A robot's arm swings from the side of its torso, and falls load it hard. This part holds the arm's bearing there and closes the servo pocket behind it. Datum: the swing axis on the torso's seat, z 0; y up, z outward.
- Bearing: double-row, 30 × 42 × 10, its inner end resting on the torso at z 0.
- Hub in the bearing: turns with the arm; its collar, 33 mm across, passes out through the part to the arm's frame.
- Servo pocket in the seat: x ±17, from y −45 to 14. Round the axis the seat has a recess for the hub's inner end, 38 mm across and 3.6 deep.
- M4 threads in the plastic torso at x ±24.5, y −24 and 11.5, 8 mm deep.
- The torso's shoulder ends at y 18; the part may rise above it round the bearing.
- The part lies in a recess of the torso's flank, about 11 mm deep and open at the top, with walls at x ±30.3 and y −46.3.
- The arm's frame turns past at z 12. No screw head may reach it.
- Load: an elbow landing of 604 N upward, 76 mm outward from the bearing's middle.
- Four a year, the same for both sides.

The landing acts 81 mm out from the seat, 5 more than from the bearing's middle, and tips the cap with 604 × 0.081 = 49 Nm. It pivots on its top edge, so the lower screws, 42 mm below, pull with about 580 N each. Inserts 5 mm across and 8 long pass that to the plastic at some 4.6 MPa. The wide screw pattern is what makes this bearable.

The bearing needs a true seat, so the cap is milled from 6061 flat bar. The seat is bored to 41.99 mm from below, in the same set-up as the underside, and so stands square to the torso. It is 10 mm deep under a 1.2 mm lip with a 39 mm bore: the bearing is trapped between lip and torso without a ring of its own.

At 11.2 mm the cap clears the turning frame by 0.8. The screw heads are sunk onto 7 mm of metal and end below the surface. The plate is 60 × 64 mm and covers the pocket; round the bearing a 24 mm radius keeps 3 mm of wall and rises 6 mm above the shoulder.

The torso's 38 mm recess reaches y 19, 1 mm past the shoulder's top, and leaves a slot there, 12 mm wide and 3.6 deep. Past a cap with a flat underside, grit could fall through it to the servo's horn. So a tongue 28 mm wide carries the cap's wall 4.5 mm inward over the slot, 0.9 past its end. It can't go much further, since the boss of the torso's lifting eye begins 5 mm in from the seat. The tongue lies between radii of 22 and 24 mm, which lets the bearing in with 1 mm to spare, and its ends stay 0.5 above the shoulder. With it the cap is 15.7 mm deep, and is milled from 20 mm bar.

Under the tongue a gap up to 4 mm high is left. Once the cap is screwed down, a bead of neutral-cure silicone along the tongue's inner edge and round its ends closes it. The bead is laid on and not pressed in, because the hub's snap ring turns 3 mm behind that edge. It is cut with a knife before the cap comes off.

The part in build123d (millimetres):

```python
"""Shoulder cap. Closes the pitch servo's pocket and holds the shoulder's bearing between its lip and the torso: y up, z outward."""

from build123d import *

X = Vector(1, 0, 0)
Z = Vector(0, 0, 1)
CLEAR = {2.5: 2.9, 3: 3.4, 4: 4.5}
HEAD_ROOM = {2.5: 5.5, 3: 6.5, 4: 8}
SEAT = {2.5: 3, 3: 4, 4: 5.5}  # wall under a screw's head in printed parts; this milled one sets its own
LEAD_IN = 0.6
SHOULDER_BEARING = (30, 42, 10)  # 3806: bore, outside, width
BEARING_FIT = 0.01
SHOULDER_CAP_W, SHOULDER_CAP_Y, SHOULDER_CAP_T = 60, (-46, 18), 11.2
SHOULDER_CAP_R, SHOULDER_CAP_BORE = 24, 39  # round its bearing the cap stands 6 over the shoulder
TONGUE_W, TONGUE_Y, TONGUE_T, TONGUE_LEN = 28, 18.5, 2, 4.5  # roofs the slot in the shoulder's top: width, lower edge, wall, reach
SHOULDER_CAP_SCREWS, SHOULDER_CAP_SEAT = [(x, y) for x in (-24.5, 24.5) for y in (-24, 11.5)], 7
DOWN = (Align.CENTER, Align.CENTER, Align.MAX)
CUT = Mode.SUBTRACT


def facing(at, z, x=None):
    """A place at a point, with its z axis (and x axis) along the given directions."""
    return Location(Plane(origin=at, x_dir=x, z_dir=z))


def raised(spots, height):
    return [spot * Pos(0, 0, height) for spot in spots]


def on_level(z, points, way=1):
    return [facing((x, y, z), Z * way, X) for x, y in points]


def posts(spots, d, depth, mode=Mode.ADD):
    """Round posts that reach down from each place."""
    with Locations(*spots):
        Cylinder(d / 2, depth, align=DOWN, mode=mode)


def holes(spots, d, depth):
    posts(spots, d, depth, CUT)


def seats(spots, size, room, wall=None, series=CLEAR):
    """Counterbored holes: each place is where the screw's head bears."""
    holes(spots, series[size], wall or SEAT[size] + 1)
    holes(raised(spots, room), HEAD_ROOM[size], room)


def lead_in(place, d):
    with Locations(place):
        Cone(d / 2, d / 2 + LEAD_IN, LEAD_IN, align=DOWN, mode=CUT)


def shoulder_cap_outline(play=0):
    low, top = SHOULDER_CAP_Y
    with BuildSketch() as sketch:
        with Locations((0, (low + top) / 2)):
            RectangleRounded(SHOULDER_CAP_W + 2 * play, top - low + 2 * play, 5)
        Circle(SHOULDER_CAP_R + play)
        fillet(sketch.vertices().filter_by(lambda v: v.Y > 0 and abs(v.X) < SHOULDER_CAP_R - 5), 7)
    return sketch.sketch


shape = shoulder_cap_outline()
with BuildPart() as part:
    extrude(shape, amount=SHOULDER_CAP_T)
    with BuildSketch():  # the tongue, outside the bearing's way in
        Circle(SHOULDER_CAP_R)
        with Locations((0, TONGUE_Y)):
            Rectangle(TONGUE_W, SHOULDER_CAP_R, align=(Align.CENTER, Align.MIN), mode=Mode.INTERSECT)
        Circle(SHOULDER_CAP_R - TONGUE_T, mode=CUT)
    extrude(amount=-TONGUE_LEN)
    holes([Pos(0, 0, SHOULDER_CAP_T)], SHOULDER_CAP_BORE, SHOULDER_CAP_T)
    holes([Rot(180, 0, 0)], SHOULDER_BEARING[1] - BEARING_FIT, SHOULDER_BEARING[2])
    lead_in(Rot(180, 0, 0), SHOULDER_BEARING[1] - BEARING_FIT)
    seats(on_level(SHOULDER_CAP_SEAT, SHOULDER_CAP_SCREWS), 4, SHOULDER_CAP_T, SHOULDER_CAP_SEAT)

result = part.part
```
